A drone motor's shaft runs in two sealed 8 × 19 × 6 mm ball bearings, set in one straight 19 mm bore with 11 mm between their facing sides. The upper outer ring rests against a shoulder above it. The propeller pulls the shaft upward with up to 50 N, and a clip on the shaft passes this pull to the lower bearing's inner ring. Something between the bearings must carry it on to the shoulder without touching what turns: the 8 mm shaft and the inner rings, 11.5 mm outside, at up to 4,900 rpm. Twelve hundred motors are built a year.

The pull arrives at the lower inner ring, crosses the balls and leaves by the outer ring. The spacer therefore stands between the two outer rings and passes the force to the upper one and its shoulder.

It is a plain turned aluminium ring, 11 mm long. At 18.9 mm outside it slides into the 19 mm bore with 0.1 mm to spare. The 16.5 mm bore keeps it 2.5 mm clear of the inner rings all round and leaves a wall of 1.2 mm.

That wall has 67 mm² of section, so 50 N gives 0.75 MPa; strength does not matter here. Length and square ends do, since they set the bearings' spacing, and turning gives both.

The model, in build123d:

```python
"""Bearing spacer."""

from build123d import *

POD_H = 16
PILOT_H = 1.5
BEARING_D = 19
BEARING_W = 6
BEARING_Z = (POD_H - PILOT_H, 31.5)
SPACER_D, SPACER_BORE, SPACER_H = BEARING_D - 0.1, 16.5, BEARING_Z[1] - BEARING_Z[0] - BEARING_W
outside = SPACER_D
bore = SPACER_BORE
length = SPACER_H

with BuildPart() as piece:
    with BuildSketch():
        Circle(outside / 2)
        Circle(bore / 2, mode=Mode.SUBTRACT)
    extrude(amount=length)

result = piece.part
```
